Four hangers carry a drone's battery and cargo, about 6 kg, under its hub on two rails. This one serves the front right corner and, turned round, the rear left. Datum: the rail's axis in the middle of its grommet; x outboard, y toward the hub's middle, z up.

- Rail: 10 mm, along y, in a rubber grommet made for a 12 mm hole in a 3 mm web. The grommet's flanges are 15 mm across.
- Hub underside: z = 116.5. Two M4 bolts reach 7 mm below it, at x = 5.5 and 17.5, y = 2.5.
- A camera is held by two M3 screws along y, at x = 5.5 and 17.5, z = 83.
- Loads at 3 g: 90 N along the rail, or 45 N downward.
- Weight counts, as everything here flies. 40 a year.

The load along the rail governs, because it bends the hanger across its thickness. In 3 mm plate the section between the upper slots would see 90 N × 101 mm / 19.5 mm³ = 466 MPa, far beyond the yield of 6061. At 8 mm it sees 65 MPa. The same 8 mm leaves 2 mm of metal on either side of the M4 threads in the top edge.

The grommet still wants a 3 mm web, so a 16 mm recess, 5 mm deep, thins the plate round the 12 mm eye.

The hanger is 23 mm wide at the top, enough for both bolts, and narrows below a rounded knee to the eye's 10 mm radius. A triangular window, a 9 mm hole, a rectangular window and two slots take out metal that the load doesn't need.

It is milled from plate, and the two M4 holes are tapped in a jig.

CAD program (build123d, mm):

```python
"""Right hanger."""

from functools import cache
from math import atan2, cos, degrees, hypot, radians, sin
from build123d import *

M3_CLEAR = 3.2
PITCH = {2: 0.4, 2.5: 0.45, 3: 0.5, 4: 0.7, 5: 0.8}
TAP_RUN = 1.5  # drilled beyond a blind thread
M4_DEEP = 8.5
HUB_Z = 464.5
RAIL_X = 78
RAIL_Z = 348
HANGER_Y, HANGER_W, HANGER_EYE, HANGER_KNEE = 107, 23, 12, 399
HANGER_T, HANGER_WEB, HANGER_RECESS = 8, 3, 16  # thick against fore-and-aft loads, thin where the grommet sits
HANGER_FACE = HANGER_Y + HANGER_WEB / 2
HANGER_HOLES_X, HANGER_BOLT_Y, HANGER_HOLES_Z = (83.5, 95.5), HANGER_FACE - HANGER_T / 2, 431
UP = (0, 0, 1)
RIGHT = (1, 0, 0)
BACK = (0, 1, 0)
HANGING = (Align.CENTER, Align.CENTER, Align.MAX)
CUT = Mode.SUBTRACT


def on(point, way=UP):
    """A place whose z points along way."""
    return Location(Plane(point, x_dir=BACK if abs(way[0]) > 0.99 else Vector(RIGHT) - Vector(way) * way[0], z_dir=way))


def level(points, z, way=UP):
    return [on((x, y, z), way) for x, y in points]


def turned(point, angle):
    a = radians(angle)
    return point[0] * cos(a) - point[1] * sin(a), point[0] * sin(a) + point[1] * cos(a)


def side_plane(y):
    """Sketches in x and z, and extrudes toward -y."""
    return Plane.XZ.offset(-y)


def hole(d, depth, *spots):
    with Locations(*spots):
        Cylinder(d / 2, depth, align=HANGING, mode=CUT)


def drilled(d, depth, *spots):
    hole(d, depth, *spots)
    with Locations(*[s * Pos(0, 0, -depth) for s in spots]):
        Cone(0, d / 2, 0.3 * d, align=HANGING, mode=CUT)


def tapped(d, depth, *spots):
    hole(d, depth, *spots)
    drilled(d - PITCH[d], depth + TAP_RUN, *spots)


def holes(d, points):
    with Locations(*points):
        Circle(d / 2, mode=CUT)


def outline(*corners, mode=Mode.ADD):
    """A polygon in a sketch; a corner (x, y, r) is rounded."""
    with BuildSketch() as shape:
        Polygon(*[c[:2] for c in corners], align=None)
        for x, y, r in (c for c in corners if len(c) == 3):
            fillet(shape.vertices().sort_by_distance((x, y, 0))[0], r)
    face = shape.sketch.face()
    add(face if face.normal_at().Z > 0 else -face, mode=mode)


def bar(start, end, width, mode=Mode.ADD):
    """A round-ended strip between two points of a sketch."""
    with Locations(((start[0] + end[0]) / 2, (start[1] + end[1]) / 2)):
        SlotCenterToCenter(hypot(end[0] - start[0], end[1] - start[1]), width, rotation=degrees(atan2(end[1] - start[1], end[0] - start[0])), mode=mode)


HANGER_DROP = HUB_Z - RAIL_Z
HANGER_BOLTS_X = [x - RAIL_X for x in HANGER_HOLES_X]


@cache
def make_right_hanger():
    """The origin is in the middle of the rail's grommet; +y points to the hub's middle."""
    knee, eye, inner = HANGER_KNEE - RAIL_Z, HANGER_EYE / 2 + 4, HANGER_T - HANGER_WEB / 2
    with BuildPart() as part:
        with BuildSketch(side_plane(inner)) as web:
            outline((0, 0), turned((eye, 0), -14), (HANGER_W, knee, 10), (HANGER_W, HANGER_DROP), (0, HANGER_DROP))
            Circle(eye)
            fillet(web.vertices().sort_by_distance((0, eye, 0))[0], 3.5)
            Circle(HANGER_EYE / 2, mode=CUT)
            outline((4, 12, 1.7), (17, knee - 8, 1.7), (4, knee - 8, 1.7), mode=CUT)
            holes(9, [(HANGER_W / 2, knee)])
            with Locations((HANGER_W / 2, knee + 17)):
                RectangleRounded(12, 18, 2, mode=CUT)
            holes(M3_CLEAR, [(x, HANGER_HOLES_Z - RAIL_Z) for x in HANGER_BOLTS_X])
            for x in HANGER_BOLTS_X:
                bar((x, 91), (x, 101), 5, CUT)
        extrude(amount=HANGER_T)
        hole(HANGER_RECESS, HANGER_T - HANGER_WEB, on((0, inner, 0), BACK))
        tapped(4, M4_DEEP, *level([(x, HANGER_Y - HANGER_BOLT_Y) for x in HANGER_BOLTS_X], HANGER_DROP))
    return part.part


result = make_right_hanger()
```
